Users turn the power ring of a telescope by hand, often wet or gloved, and may force it with 3 N·m at the end of its range. The ring is a smooth anodised aluminium tube of 41 mm outside diameter that needs a gripping surface. Space along the ring is 24.2 mm, between a 48 mm trim ring that turns with it in front and a separate ring behind, which must turn freely on its own. The part is put on from behind. 20,000 a year.

I mould a sleeve of nitrile rubber and glue it to the ring. The bond covers π × 41 × 23.4 = 3,000 mm², so 3 N·m loads it with only 0.05 MPa.

The sleeve is 23.4 mm long, which leaves 0.8 mm to the ring behind. At 46 mm outside, it lies 1 mm below the trim ring, and the wall is 2.5 mm at the ribs and 1.9 mm between them.

There are 48 flat-topped ribs, 0.6 mm high, about 3 mm apart. They run lengthwise, across the direction of turning, and draw straight out of the mould. Shallow nicks, 0.3 mm deep, divide them into five rows. These are undercuts, but rubber strips over them. The rear edge is bevelled.

The part in FreeCAD (millimetres):

```python
"""Zoom grip."""

import math

import FreeCAD as App
import Part
from FreeCAD import Vector

LENGTH = 130.5
RING_AT = LENGTH + 0.5
RING_D = 41
TRIM_LENGTH = 5
GRIP_D = 46
GRIP_END = 159.4
GRIP_RIBS = (48, 5, 0.6, 0.5)


def turned(outline):
    """Revolves an outline about z."""
    points = [Vector(d / 2, 0, z) for d, z in outline]
    face = Part.Face(Part.makePolygon(points + points[:1]))
    return face.revolve(Vector(0, 0, 0), Vector(0, 0, 1), 360)


def filled(outline):
    """The outline closed along the axis."""
    return [(0, outline[0][1]), *outline, (0, outline[-1][1])]


def ribbed(d, length, ribs, rows, depth, bevel):
    """A grip: evenly spaced flat-topped ribs, nicked into rows, with a bevel at the rear."""
    corners = [(0, 0), (0.5, 0), (0.68, depth), (0.82, depth)]
    points = []
    for k in range(ribs):
        for part, low in corners:
            angle = math.radians((k + part) * 360 / ribs)
            points.append(Vector((d / 2 - low) * math.cos(angle), (d / 2 - low) * math.sin(angle), 0))
    nicks = [(across, length * k / rows + z) for k in range(1, rows) for across, z in [(d + depth, -0.6), (d - depth, 0), (d + depth, 0.6)]]
    envelope = turned(filled([(d + depth, 0), *nicks, (d + depth, length - 1.2 * bevel), (d - 2 * bevel, length)]))
    # Turn the seam into a groove, so that it splits no rib
    envelope.rotate(Vector(0, 0, 0), Vector(0, 0, 1), 0.75 * 360 / ribs)
    body = Part.Face(Part.makePolygon(points + points[:1])).extrude(Vector(0, 0, length))
    return body.common(envelope)


grip_length = GRIP_END - RING_AT - TRIM_LENGTH
grip = ribbed(GRIP_D, grip_length, *GRIP_RIBS).cut(
    Part.makeCylinder(RING_D / 2, grip_length + 2, Vector(0, 0, -1))
)

result = grip
Part.show(result)
```
